A wooden front knob on a hand plane is held down by a rod through its middle, with a nut sunk into the wood.

- The plane's boss has an M5 hole, tapped 8.5 mm deep and drilled 10 mm.
- The nut bears on the wood 26.5 mm above the boss's top. It has an M5 thread, 11.5 mm deep from its lower end.
- The wood may shrink, and the nut must then be able to go down another 4 mm.
- The hole through the knob is 6.5 mm.
- Someone may lift the whole plane by the knob, which pries at its foot. Take 300 N of pull.
- Damp workshops; 20,000 a year.

With both threads given, what's left is the length. I put 7 mm into the boss, 1.4 diameters, which stops short of the end of the tapping. Above that come 26.5 mm to the nut's seat and 6 mm inside the nut: 39.5 mm in all. When the nut goes down 4 mm, the rod reaches 10 mm into it and still has 1.5 mm of thread to spare.

A pull of 300 N on the rod's 4.0 mm core is about 24 MPa, so mild steel S235 is ample. The rod is cut from 5 mm wire, threaded for 12 mm at each end, as the nut may take 10 mm, and blackened. It has no head or shoulder, so either end can go into the boss. Chamfers of 0.5 mm start the threads.

CAD program (CadQuery, mm):

```python
"""Knob rod. z = 0 is its lower end, 7 mm below the boss's top."""

import cadquery as cq

M5 = 5
ROD_IN_BODY = 7
ROD_IN_NUT = 6
KNOB_SEAT = 26.5  # where the barrel nut bears, above the boss
KNOB_ROD_L = ROD_IN_BODY + KNOB_SEAT + ROD_IN_NUT
d = M5
length = KNOB_ROD_L
edge = 0.5

result = cq.Workplane("XY").circle(d / 2).extrude(length).edges("%CIRCLE").chamfer(edge)
```
